- Backbone of a pipetting head: pump in front, two lift arms behind.
- Datum: centre line and bottom edge of the head.
- Arms: 10 mm thick at x = ±34, M5 threads at heights 14, 54, 94, 134; 3 mm dowels at x = 34, heights 34 and 114.
- Pump cheeks: x = ±79, M5 threads at 48, 86, 124, dowels at 105. The pump's other plates stop 0.5 mm from the front face.
- Bezel spacers: M4 threads at x = ±88.5, heights 14 and 174.
- Cables, up to 10 mm thick: x = ±34, height 155.
- Cover: 1.5 mm sheet, inside 187 x 197 mm, top corners 13.5 mm radius, bottom ones 3 mm; its floor is held at x = ±64 and ±80.
- Warm air must leave at the top rear.
- Load: 1,300 N up, 40 mm in front of the plate, through both cheeks.
- 150 a year.

The load makes a moment of 52 N m, half through each cheek. Across a cheek's outer screws, 76 mm apart, that is about 340 N, pulling 40 mm outside the arm's edge. Carried by a strip only 38 mm wide, this gives 15 MPa in 12 mm aluminium.

The thickness also lets me sink the arm screws' heads 5.5 mm into the front face, where the pump leaves only 0.5 mm. I start from ground plate, so both faces are flat without further cuts, and mill the outline and all holes through the faces in one set-up. The dowel holes for arms and cheeks then share one zero, which sets the pump square to the lift. The threads in the lower edge and the easing at the back of the cable holes come after.

The outline is 185.4 x 196.2 mm, 0.8 mm inside the cover at sides and top, and it stands on the cover's floor. Four M3 threads in the lower edge hold that floor. Ten 9.5 mm holes near the top let air out, and two eased 12 mm holes pass the cables.

CAD program (CadQuery, mm):

```python
"""Head plate."""

import cadquery as cq


def grid(xs, ys):
    return [(x, y) for y in ys for x in xs]


def row(count, pitch, middle=0):
    return [middle + (k - (count - 1) / 2) * pitch for k in range(count)]


CLEAR = {2.5: 2.9, 3: 3.4, 4: 4.5, 5: 5.5}
COUNTERBORE = {2.5: (4.8, 2.7), 3: (6, 3.5), 5: (9.5, 5.5)}
TAPPED = {2.5: 8, 3: 10, 4: 12, 5: 17}  # depth of blind holes
PRESS = 0.02
DOWEL_D = 3
SHEET = 1.5
COVER_FIT = 0.8
LEAD_HOLE = 12
LEAD_MOUTH = 14
ARM_XS = row(2, 68)
PLATE_T = 10
SLIDE_Z = 376
ARM_ZS = row(4, 40, SLIDE_Z)
ARM_DOWELS = grid([ARM_XS[1]], row(2, 80, SLIDE_Z))  # the nut bracket spaces the left arm from the right one
LOOP_D = 10
TIE_H = 4
HEAD_W, HEAD_H, HEAD_Z, HEAD_R, HEAD_LOW_R = 190, 200, 302, 15, 4.5
BACK_T = 12
STAYS = grid(row(2, 177), (316, 476))
HEAD_VENTS, HEAD_VENT_D = grid(row(10, 14), [490]), 9.5  # air rises past the pump and leaves behind
HOOD_BOLT_XS = (-80, -64, 64, 80)
BLOCK_Z = 281
BLOCK_H = 45
SEAL_Z = BLOCK_Z + BLOCK_H
SEAL_T = 12
CHEEK_H = 100
CHEEK_Z = SEAL_Z + SEAL_T
BRIDGE_Z = CHEEK_Z + CHEEK_H
PUMP_TOP = BRIDGE_Z + PLATE_T
CHEEK_XS = row(2, 158)
PUMP_ZS = row(3, 38, CHEEK_Z + CHEEK_H / 2)
CHEEK_DOWEL_Z = sum(PUMP_ZS[1:]) / 2
CABLE_Z = PUMP_TOP + TIE_H + LOOP_D / 2


def above(z0, points):
    """Points of a standing plate, with their heights counted from its own origin."""
    return [(u, z - z0) for u, z in points]


inset = SHEET + COVER_FIT

plate = (
    cq.Workplane("XY", origin=(0, SHEET, 0))
    .box(HEAD_W - 2 * inset, HEAD_H - inset - SHEET, BACK_T, centered=(True, False, False))
    .edges("|Z and >Y")
    .fillet(HEAD_R - inset)
    .edges("|Z and <Y")
    .fillet(HEAD_LOW_R - SHEET)
)

plate = (
    plate.faces(">Z")
    .workplane(origin=(0, 0, BACK_T))
    .pushPoints(above(HEAD_Z, grid(ARM_XS, ARM_ZS)))
    .cboreHole(CLEAR[5], *COUNTERBORE[5])
    .pushPoints(above(HEAD_Z, grid(CHEEK_XS, PUMP_ZS)))
    .hole(CLEAR[5])
    .pushPoints(above(HEAD_Z, STAYS))
    .hole(CLEAR[4])
    .pushPoints(above(HEAD_Z, ARM_DOWELS + grid(CHEEK_XS, [CHEEK_DOWEL_Z])))
    .hole(DOWEL_D + PRESS)
    .pushPoints(above(HEAD_Z, HEAD_VENTS))
    .hole(HEAD_VENT_D)
    .pushPoints(above(HEAD_Z, grid(ARM_XS, [CABLE_Z - 0])))
    .hole(LEAD_HOLE)
)

# Holes for cables through a plate, with both edges eased.
plate = (
    plate.edges("%CIRCLE")
    .filter(lambda e: abs(e.radius() - LEAD_HOLE / 2) < 0.01)
    .chamfer((LEAD_MOUTH - LEAD_HOLE) / 2)
)

result = (
    plate.copyWorkplane(cq.Workplane("XZ", origin=(0, SHEET, BACK_T / 2)))
    .pushPoints([(x, 0) for x in HOOD_BOLT_XS])
    .hole(3, TAPPED[3])
)
```
